- Carries one end of a track idler's dead axle below a fixed fork arm, and slides along that arm to tension the track.
- Datum: axle centre; x aft, z up.
- Axle end: 39.5 journal with a 50 shoulder behind it. An end bolt with a 60 washer draws the part against the shoulder.
- Two 40 pins are welded into it, at (0, 121) and (210, 121). They slide 150 in a slot in the arm.
- The arm's inner face is 16 from the axle's shoulder, and the part must slide past it.
- A screw pushes forward on the aft pin and holds the track's pull. Its line lies beyond the arm, 59 from the axle's shoulder.
- Worst load: 20.7 kN aft at the axle, half of the wheel's 41 kN at stall.
- Sea water and sand. Four a year.

The axle hangs 121 below the line of the pins, so the pull tries to tip the part: 20.7 × 0.121 = 2.5 kN m. The pins, 210 apart, answer with 12 kN each, up and down.

That makes an L: a leg down to the axle and a bar along the pins. I cut it from 15 mm S690QL plate by laser, which leaves 1 of play in the 16 gap. The bar is 84 deep. Where the leg joins it, 126 from the aft pin, it bends with 12 × 126 = 1.5 kN m, or 85 MPa, and the screw's push adds 16.

The screw also pushes 51.5 to the side of the plate's middle, and bends the bar across its 15 thickness: 20.7 × 51.5 = 1.07 kN m, or 340 MPa. Together that is 440 MPa. S355 yields at 355, and the gap has no room for a thicker plate, so I chose S690QL, which yields at 690. The arm's face may prop the bar after 1 of play, but I don't count on that.

The aft pin's weld bears the same 1.07 kN m. A fillet toward the arm would stand in the 1 of play, so the pin holes have weld grooves 5 deep on both faces, and the weld is ground flush toward the arm. Two rings of weld, 5 thick round a 40 pin, bear the moment with 85 MPa, and the screw's push adds 16. S690QL is welded with low-hydrogen filler and its maker's preheat, or it may crack.

The leg widens upward from 84 to 126 and meets the bar in a 42 radius, because the moment grows that way and a sharp inner corner would crack first. The other corners are rounded at 37.

Pin holes are 40.2 for welding, and their grooves open to 50.2 at the faces; the axle hole is 40 for the 39.5 journal. Flat and symmetrical through its thickness, it fits all four places.

The part in OpenSCAD (millimetres):

```openscad
// Idler hanger.
//
// Drawn flat about the axle, which it carries below the fork: x looks aft, y up
// (the brief's z), and z runs through the thickness. Its two pins slide in the
// arm's slot.

$fn = 96;

IDLER_Z = 785;
FIT_GAP = 0.1;
BOW_BEAM_Z = 906;
JOURNAL_D = 40;
HANGER_T = 15;  // S690QL plate: the screw's offset would make S355 yield
HANGER_R = 42;
HANGER_DROP = BOW_BEAM_Z - IDLER_Z;
HANGER_SPAN = 210;
WELD_GROOVE = 5;  // round each pin, on both faces; the weld is ground flush toward the arm

HANGER_PINS = [[0, HANGER_DROP], [HANGER_SPAN, HANGER_DROP]];

eps = 0.01;

module hanger_outline() {
    r = HANGER_R;
    end = HANGER_SPAN + HANGER_R;
    round_end = HANGER_R - 5;

    // outer corners take round_end, the inner corner takes r
    offset(r = round_end) offset(delta = -round_end)
        offset(r = -r) offset(delta = r)
            polygon([
                [-r, -r],
                [r, -r],
                [2 * r, HANGER_DROP - r],
                [end, HANGER_DROP - r],
                [end, HANGER_DROP + r],
                [-r, HANGER_DROP + r]
            ]);
}

// A pin hole with its weld groove on both faces
module pin_hole() {
    r = JOURNAL_D / 2 + FIT_GAP;
    wide = r + WELD_GROOVE + eps;

    rotate_extrude()
        polygon([
            [0, -eps],
            [wide, -eps],
            [r, WELD_GROOVE],
            [r, HANGER_T - WELD_GROOVE],
            [wide, HANGER_T + eps],
            [0, HANGER_T + eps]
        ]);
}

module idler_hanger() {
    difference() {
        linear_extrude(HANGER_T) hanger_outline();

        for (p = HANGER_PINS)
            translate(p) pin_hole();

        translate([0, 0, -eps])
            cylinder(d = JOURNAL_D, h = HANGER_T + 2 * eps);
    }
}

idler_hanger();
```
